The upright of a lifting tool's frame. Use its rear face and the top of the beam above as datums. At the top it meets a horizontal beam, 60 mm square with 5 mm corners, running forward; a 4 mm plate lies between them on the 45 degree mitre. At the back it is bolted to a flat bracket by four M8 screws right through, 17 mm either side of centre, 123 and 398 mm below datum.

Sleeves 60 mm long will be welded in round the screws, finished flush: 15 mm diameter for the upper pair, 12 mm for the lower. The bracket face must stay flat. A 2 mm cap closes the foot, and nothing may hang lower than 420 mm.

A 200 kg load acts 690 mm ahead of the post's centreline. Each frame also sees one proof lift at twice that, without taking a set. It is hosed down. 60 per year.

The moment is 1,962 N × 0.69 m = 1,354 N·m, constant from the beam down to the upper screws. Square tube of 60 × 60 matches the beam. With a 3 mm wall, about 8.9 cm³ of section modulus is left across the upper screws: 152 MPa, and 304 MPa at the proof lift. Annealed 304 yields at 210. Cold-formed 304 tube yields at 350 MPa, but the welds round the upper sleeves anneal the wall beside them, back to about 210. In that tube the post misses the proof lift by some 94 MPa and can take a set there. Before it is made, the tube must be changed to lean duplex 1.4162 of the same size, welded with 2209 filler: it yields at 450 MPa or more without cold work. Even with the sleeves left out of the sum, 6.9 cm³ remains, and the proof lift gives about 391 MPa.

It is sawn square at the foot and at 45 degrees on top, 2 mm short of the mitre plane to leave half the plate's thickness. The long rear side measures 405 mm. The foot ends 10 mm below the lower screws, and with its cap reaches 410 mm.

Holes of 15.2 and 12.2 mm give the sleeves 0.2 mm of play. They are countersunk 1.5 mm at the rear face, so the welds fill the bevel and can be dressed flush with the bracket face.

The model, in CadQuery:

```python
"""Post. Its rear face is x = 0 and z runs up; the top of the beam, the datum for heights, is at z = TOP, about 515."""

import math
import cadquery as cq

TUBE, TUBE_WALL, TUBE_R = 60, 3, 5
POST_H = 410
CAP_T = 2  # cap
KNEE_T = 4
BOLT_Y, BOLT_DROPS = 17, (123, 398)
UPPER_SLEEVE_D, SLEEVE_D = 15, 12  # crush sleeves, welded in and dressed flush; the upper ones replace the wall that their holes take
SLEEVE_PLAY, WELD_PREP = 0.2, 1.5
SWIVEL_TILT = 45
DISC_T = 12
DISC_GAP = 8
FLANGE_T = 8
SETTINGS, PITCH, FIRST_SETTING = 9, 30, 150
HOOP_OVER = 10
HOOP_D = 12
HOOP_SLANT = 142
HOOP_LEAN = 26
DISC_BACK = DISC_GAP / 2 + DISC_T
FLANGE_FACE = DISC_BACK + FLANGE_T
LAST_SETTING = FIRST_SETTING + (SETTINGS - 1) * PITCH
SLOPE = math.sin(math.radians(SWIVEL_TILT))
SWIVEL_Z = LAST_SETTING + HOOP_OVER + HOOP_SLANT * math.sin(math.radians(HOOP_LEAN)) + HOOP_D / 2
TOP = SWIVEL_Z + FLANGE_FACE * SLOPE + TUBE / 2
POST_BOLTS = [(y, TOP - drop) for drop in BOLT_DROPS for y in (-BOLT_Y, BOLT_Y)]

POST_FOOT = TOP - POST_H + CAP_T
SLEEVE_HOLES = list(zip(POST_BOLTS, 2 * [UPPER_SLEEVE_D + SLEEVE_PLAY] + 2 * [SLEEVE_D + SLEEVE_PLAY]))
MITRE = cq.Plane(origin=(TUBE / 2, 0, TOP - TUBE / 2), xDir=(0, 1, 0), normal=(1, 0, 1))

post = (
    cq.Workplane("XY", origin=(TUBE / 2, 0, POST_FOOT))
    .rect(TUBE, TUBE)
    .extrude(POST_H)
    .edges("|Z")
    .fillet(TUBE_R)
    .faces("<Z or >Z")
    .shell(-TUBE_WALL)
)
post = post.cut(cq.Workplane(MITRE).workplane(offset=-KNEE_T / 2).rect(3 * TUBE, 3 * TUBE).extrude(TUBE))
for (y, z), d in SLEEVE_HOLES:
    post = post.copyWorkplane(cq.Workplane("ZY")).pushPoints([(z, y)]).cskHole(d, d + 2 * WELD_PREP, 90)

result = post
```
